A stainless water tube, 8 mm outside and 5 mm inside, stands 421.5 mm out of its holder into the 12.5 mm bore of a shaft that turns round it at up to 1,500 rpm, and its free end needs a part that keeps it off the turning wall. The part fits on the tube's last 12 mm, which are knurled, 7 mm in diameter and end at the 8 mm shoulder; 2 l/min of inhibited water at 20 to 25 °C leaves the tube's tip and flows back past the part toward that shoulder. For service, tube and part are drawn together through stepped bores of 13 mm, and on return they enter the shaft through a 60° funnel that narrows from 20.5 to 12.5 mm; make 200 a year, to run three years between overhauls.

So long a tube is limp: 1 N at its tip bends it by 421.5³ / (3 x 193,000 x 170) = 0.76 mm, so about 3 N would lay it on the turning shaft. The guide limits that to 0.1 mm, being 12.3 mm across in the 12.5 mm bore, and it still passes the 13 mm bores.

It rubs in water at up to 1 m/s, so I turn it from PEEK, which hardly swells. Nylon can grow by about 2% in water, 0.25 mm here, and would take up all the play.

Three flats, 4.7 mm from the axis, let the water by. They open 3 x 7.9 = 24 mm², more than the tube's own 19.6 mm², and leave 1.25 mm of wall at the thinnest. The three lands between them centre the tube.

The 6.9 mm hole presses on the knurled 7 mm seat, and the flow holds the guide against the shoulder. Its 10 mm length leaves 2 mm of tube in front. Chamfers of 1.2 mm at both ends lead it over steps, going in and coming out.

The model, in CadQuery:

```python
"""Tube guide. Z runs from the end nearer the tube's tip to the end that meets its 8 mm shoulder."""

import cadquery as cq

TUBE_TIP_D = 7
GUIDE_D = 12.3
GUIDE_L = 10
GUIDE_FLAT = 4.7
GUIDE_LEAD = 1.2

GUIDE_HOLE = TUBE_TIP_D - 0.1

guide = (
    cq.Workplane("XY")
    .circle(GUIDE_D / 2)
    .extrude(GUIDE_L)
    .edges("%CIRCLE")
    .chamfer(GUIDE_LEAD)
    .faces(">Z")
    .workplane(origin=(0, 0, GUIDE_L))
    .hole(GUIDE_HOLE)
    .faces(">Z")
    .edges(cq.selectors.RadiusNthSelector(0))
    .chamfer(0.2)
)

# the water passes the flats
flats = cq.Workplane("XY").polygon(3, 4 * GUIDE_FLAT).extrude(GUIDE_L)

result = guide.intersect(flats)
```
